- Carries one of two wire drives in a waist unit. The drives lie parallel, 42 mm apart, and face opposite ways.
- Datum: gearbox axis at its mounting face; x away from the wearer, z out along the shaft.
- Gearbox: 16 mm pilot, 2 mm high; four M3 threads on a 26 mm circle, at 45 degrees.
- The other drive's 30 mm motor passes through at (0, -42).
- Back plate at x = -38, with screws at y = -65, -21 and 23. Board tray at x = 19, with screws at y = -65 and 23.
- A sheath block sits at y = -71 on one drive and at y = 29 on the other, with screws at x = -12 and 4.
- Bearing bracket: M3 at (-30, ±6), 3 mm dowels at (-30, ±13). Wire guard: M3 at (-19, ±23.5).
- A 45 mm spool flange turns from z = 10.
- Loads: 380 N along y at z = 14, and 7.6 N m about the shaft.
- 120 a year.

Gearbox, bracket and sheath block must stay in line under 380 N, so one metal plate holds them all. It is 6061-T6, 57 × 100 × 6 mm, milled from five sides.

Screws enter its edges from four sides. At 6 mm thick, an M3 thread leaves 1.5 mm of metal on each side. Both short ends have the sheath block's holes, so the same piece, turned over, serves the other drive.

The gearbox is centred in a 16 mm bore. Its four screws share the torque at 7,600 / (4 × 13) = 146 N each. They are countersunk, so the spool turns 4 mm above a flush face. A 31 mm hole clears the other motor by 0.5 mm all round. The bracket's dowel holes are reamed 0.02 mm under size, so the dowels stay in the cheek. A 13 × 32 mm window completes the plate.

CAD program (CadQuery, mm):

```python
"""Chassis cheek. Carries one gearbox and lets the other motor's tail through; turned over, it serves the other side."""

import math
import cadquery as cq

SIDES = (-1, 1)  # the two short ends, at low and high y
CLEARANCE = {2: 2.4, 2.5: 2.9, 3: 3.4, 4: 4.5, 5: 5.5, 6: 6.6}
PITCH = {2: 0.4, 2.5: 0.45, 3: 0.5, 4: 0.7, 5: 0.8, 6: 1}
SINK = 2.24  # head of an ISO 10642 screw, in diameters
TIGHT = 0.02  # seats of bought pins are reamed so much under size
DRIVE_SPACING = 42
DRIVE_Z = 38
MOTOR = (30, 64)
PILOT = (16, 2)
GEARBOX_PCD = 26
CHASSIS_T, CHASSIS_HALF, CHASSIS_DEPTH = 6, 50, 57
CHASSIS_FEET, CHASSIS_ENDS, CHASSIS_TOPS = (-44, 0, 44), (26, 42), (-44, 44)  # tapped holes in its edges
CHASSIS_WINDOW = (-26, -45, 13, 32, 4.5)  # x, y, width, height, corner
BRACKET_FOOT = (-34.5, -25.5)
DOWEL_D = 3
BRACKET_X = sum(BRACKET_FOOT) / 2
BRACKET_SCREWS, BRACKET_DOWELS = [(BRACKET_X, y) for y in (-6, 6)], [(BRACKET_X, y) for y in (-13, 13)]
GUARD_SCREWS = [(-19, y) for y in (-23.5, 23.5)]


def polar(radius, degrees):
    return radius * math.cos(math.radians(degrees)), radius * math.sin(math.radians(degrees))


def tapped(plane, size, depth):
    """Blind tapped hole from the plane's origin, along its normal: the thread, then the tap drill's run-on."""
    thread = cq.Workplane(plane).circle(size / 2).extrude(depth)
    drill = cq.Workplane(plane).circle((size - PITCH[size]) / 2).extrude(depth + 2 * PITCH[size])
    return thread.union(drill)


CHASSIS_MIDDLE = -DRIVE_SPACING / 2
GEARBOX_SCREWS = [polar(GEARBOX_PCD / 2, 45 + 90 * k) for k in range(4)]
CHASSIS_EDGE_HOLES = [*[((-DRIVE_Z, CHASSIS_MIDDLE + y), (1, 0)) for y in CHASSIS_FEET], *[((CHASSIS_DEPTH - DRIVE_Z, CHASSIS_MIDDLE + y), (-1, 0)) for y in CHASSIS_TOPS],
                      *[((x - DRIVE_Z, CHASSIS_MIDDLE + s * CHASSIS_HALF), (0, -s)) for x in CHASSIS_ENDS for s in SIDES]]
EDGE_THREAD = 8  # depth
TAIL_HOLE = MOTOR[0] + 1

x, y, width, height, corner = CHASSIS_WINDOW
window = (
    cq.Workplane("XY")
    .center(x, y)
    .rect(width, height)
    .extrude(CHASSIS_T)
    .edges("|Z")
    .fillet(corner)
)

cheek = (
    cq.Workplane("XY")
    .center(CHASSIS_DEPTH / 2 - DRIVE_Z, CHASSIS_MIDDLE)
    .rect(CHASSIS_DEPTH, 2 * CHASSIS_HALF)
    .extrude(CHASSIS_T)
    .edges("|Z")
    .fillet(2)
    .cut(window)
    .faces(">Z")
    .workplane(origin=(0, 0, CHASSIS_T))
    .pushPoints([(0, -DRIVE_SPACING)])
    .hole(TAIL_HOLE)
    .pushPoints([(0, 0)])
    .hole(PILOT[0])
    .pushPoints(GEARBOX_SCREWS)
    .cskHole(CLEARANCE[3], SINK * 3, 90)
    .pushPoints(BRACKET_SCREWS + GUARD_SCREWS)
    .hole(3)  # M3
    .pushPoints(BRACKET_DOWELS)
    .hole(DOWEL_D - TIGHT)
)

for at, way in CHASSIS_EDGE_HOLES:
    plane = cq.Plane(origin=(*at, CHASSIS_T / 2), xDir=(0, 0, 1), normal=(*way, 0))
    cheek = cheek.cut(tapped(plane, 3, EDGE_THREAD))

result = cheek
```
